- Function: carries the buffer that ends a sliding mast's upward stroke.
- Datum: the mast's back face, which is flat over 84 mm of its 100 mm width; the wall behind it is 4 mm steel.
- The buffer stands upright on this part, 50 mm across, with an M10 stud 20 mm long. Its axis is 45 mm from the mast's face and its seat 1350 mm above the mast's foot.
- Load: if the drive runs on at its peak with an empty gripper, 6.5 kN down through the buffer.
- It is never removed.
- Indoors, with wire dust. 60 a year.

This is a short cantilever with 6.5 kN at 45 mm. A flat S235 plate 70 mm wide and 20 mm thick carries it at 6500 x 45 / 4667 = 63 MPa where it meets the mast. A 10 mm plate would reach about 250 MPa, above yield. The thickness also matches the 20 mm stud.

As it never comes off, it is welded on. The mast's wall is only 4 mm, and its middle is soft. The 70 mm width brings the ends of the weld near the side walls, which are stiff, and still stays on the flat.

The plate reaches out 70 mm, to the buffer's far edge. Laser cutting gives the outline, with 12 mm radii on the two free corners. The M10 hole is drilled and tapped after welding, so heat and spatter can't spoil the thread.

CAD program (build123d, mm):

```python
"""Mast lug."""

from build123d import *

LUG_T = 20
BUFFER_M = 10
BUFFER_OUT, MAST_LUG_W, MAST_LUG_L = 45, 70, 70  # behind the mast


def circles(points, d):
    with Locations(*points):
        Circle(d / 2, mode=Mode.SUBTRACT)


long = MAST_LUG_L
wide = MAST_LUG_W
out = BUFFER_OUT
hole = BUFFER_M

with BuildPart() as plate:
    with BuildSketch() as flat:
        Rectangle(long, wide, align=(Align.MIN, Align.CENTER))
        fillet(flat.vertices().group_by(Axis.X)[-1], 12)
        circles([(out, 0)], hole)
    extrude(amount=LUG_T)

result = plate.part
```
